Behind an underwater vehicle's dry hull, a two-part shell streamlines the steering gear. This is the lower part, split at the level of the axis. Water fills it, so it carries no pressure. Datum: the aft face of the hull cap's flange, and the axis.

- Front: flange 190.5 mm across; a spigot 181.4 mm across and 20 mm long; M4 countersunk screws 14 mm aft, at 210°, 270° and 330°.
- Rear: a tip with a 52 mm spigot, and a shoulder 57.9 mm across at 255 mm. The tip's outline runs on to 47.8 mm at 263 mm. M3 button screws at 249 mm, at 240° and 300°.
- The steering frame may lie 1 mm long or short.
- Inside, clear radii of 69.5 mm at 157 mm, 56 mm at 193 mm and 51.6 mm at 202 mm.
- It must flood and drain quickly, and come off for service. Two a year.

Two double-curved shells a year do not pay for a mould, so this half is printed in PA12. It is turned 45° about its axis to stand corner to corner in the printer.

The outside stays at 190.5 mm over the hull's spigot, then follows one arc of about 450 mm radius to the tip. A 3 mm wall keeps the inside just clear of the frame: 1.2 mm at its widest plate.

At the front, a 182 mm bore laps the spigot, and three countersinks bring the M4 heads below the skin. At the rear the shell ends 1 mm short of the tip's shoulder, and the M3 holes are slots with 1 mm of travel each way. Without these the frame's scatter in length would strain the shell. The M3 heads sit in recesses with 2.8 mm of wall under them. Over the front 2 mm of each recess the bore flares, and the wall thins to almost nothing; the sides of the slot carry the head.

Two slots, 60 × 7 mm, flood the narrow end. Two 8 mm holes on the keel line drain the rest.

CAD program (FreeCAD, mm):

```python
"""Lower tail half. z runs aft from the vehicle's nose tip, so the aft face of the cap's flange lies at z = 1695; y points up until the last line turns the piece."""

import FreeCAD as App
import Part
from FreeCAD import Vector
from math import cos, radians, sin, sqrt

HULL_D = 190.5
HULL_R = HULL_D / 2
AFT_JOINT = 1670
SUNK = 0.25  # countersunk heads lie this far under the skin
CAP_FLANGE = 25
CAP_END = 45
FAIRING_SCREW_Z, FAIRING_SCREW_ANGLES = 39, range(30, 360, 60)
SKIN, LAP_BORE, BOND_GAP = 3, 182, 0.2
DIAGONAL = 45  # a half shell stands corner to corner in the printer
TAIL_X = AFT_JOINT + CAP_FLANGE
TAIL_CURVE_X, TAIL_END_X = AFT_JOINT + CAP_END, 1950
TAIL_FLOAT = 1  # a gap and slots take up the scatter of shell and frame in length
SLOT_X, SLOT_L, SLOT_W, SLOT_ANGLES = 1905, 60, 7, range(45, 360, 90)  # flooding slots
DRAIN_D = 8
TAIL_DRAINS = (1735, 1790)
PIVOT_X = 1956
TIP_BALL_R, TIP_CONE_END = 24, 2
SEAT_FRONT = -16
TIP_SPIGOT_D = 52
TIP_SCREW_Z, TIP_SCREW_SEAT, TIP_SCREW_ANGLES = -12, 29, (60, 120, 240, 300)
CLEARANCE = {3: 3.4, 4: 4.5, 5: 5.5}


def polar(r, angle, z=0):
    return Vector(r * cos(radians(angle)), r * sin(radians(angle)), z)


def half_section(points):
    """The outline (radius, z) of a round piece. A third number reaches that point along the tail's curve, that far under the skin."""
    edges = []
    for a, b in zip(points, [*points[1:], points[0]]):
        p, q = Vector(a[0], 0, a[1]), Vector(b[0], 0, b[1])
        if len(b) > 2:
            middle = (a[1] + b[1]) / 2
            edges.append(Part.Arc(p, Vector(tail_r(middle, b[2]), 0, middle), q).toShape())
        else:
            edges.append(Part.LineSegment(p, q).toShape())
    return Part.Face(Part.Wire(edges))


def slot(at, way, travel, width, depth):
    """A slot along z, with travel between the centres of its ends."""
    along, end = Vector(0, 0, travel / 2), Vector(0, 0, width / 2)
    across = Vector(0, 0, 1).cross(way) * (width / 2)
    outline = [
        Part.LineSegment(at - along - across, at + along - across),
        Part.Arc(at + along - across, at + along + end, at + along + across),
        Part.LineSegment(at + along + across, at - along + across),
        Part.Arc(at - along + across, at - along - end, at - along - across),
    ]
    return Part.Face(Part.Wire([edge.toShape() for edge in outline])).extrude(way * depth)


def on_side(side, angles):
    return [a for a in angles if side * sin(radians(a)) > 0]


def fairing_screw_holes(z, angles):
    """Countersunk M4 holes, to cut from the fairing."""
    r, sink = CLEARANCE[4] / 2, round(2.24 * 4 + 2 * SUNK, 1)
    above = 1  # the countersink's cone runs on past the skin
    holes = []
    for a in angles:
        way = polar(1, a)
        holes.append(Part.makeCylinder(r, 6, polar(HULL_R - 6, a, z), way))
        holes.append(Part.makeCone(r, sink / 2 + above, sink / 2 - r + above, polar(HULL_R - sink / 2 + r, a, z), way))
    return holes


TIP_CONE_R = sqrt(TIP_BALL_R ** 2 - TIP_CONE_END ** 2)
TAIL_ARC = ((PIVOT_X + TIP_CONE_END - TAIL_CURVE_X) ** 2 + (HULL_R - TIP_CONE_R) ** 2) / (2 * (HULL_R - TIP_CONE_R))


def tail_r(x, wall=0):
    return HULL_R - TAIL_ARC + sqrt((TAIL_ARC - wall) ** 2 - (x - TAIL_CURVE_X) ** 2)


side = -1

spigot, lap, start, end = TIP_SPIGOT_D / 2 + BOND_GAP, PIVOT_X + SEAT_FRONT, TAIL_CURVE_X + 5, TAIL_END_X - TAIL_FLOAT
section = half_section([
    (LAP_BORE / 2, TAIL_X), (HULL_R, TAIL_X), (HULL_R, TAIL_CURVE_X), (tail_r(end), end, 0),
    (spigot, end), (spigot, lap + 2), (tail_r(lap - 3, SKIN), lap - 3),
    (tail_r(start, SKIN), start, SKIN), (LAP_BORE / 2, TAIL_CURVE_X + 1),
])
half = section.revolve(Vector(0, 0, 0), Vector(0, 0, side), 180)

cuts = fairing_screw_holes(AFT_JOINT + FAIRING_SCREW_Z, on_side(side, FAIRING_SCREW_ANGLES))
for angle in on_side(side, TIP_SCREW_ANGLES):
    for width, way in ((CLEARANCE[3], -1), (6, 1)):
        seat = polar(TIP_SCREW_SEAT, angle, PIVOT_X + TIP_SCREW_Z)
        cuts.append(slot(seat, polar(1, angle), 2 * TAIL_FLOAT, width, way * 3 * SKIN))
for angle in on_side(side, SLOT_ANGLES):
    cuts.append(slot(Vector(0, 0, SLOT_X), polar(1, angle), SLOT_L - SLOT_W, SLOT_W, HULL_R))
for x in TAIL_DRAINS:
    cuts.append(Part.makeCylinder(DRAIN_D / 2, 8 * SKIN, polar(tail_r(x) - 4 * SKIN, 90 * side, x), polar(1, 90 * side)))
for cut in cuts:
    half = half.cut(cut)

result = half.rotated(Vector(0, 0, 0), Vector(0, 0, 1), DIAGONAL)
Part.show(result)
```
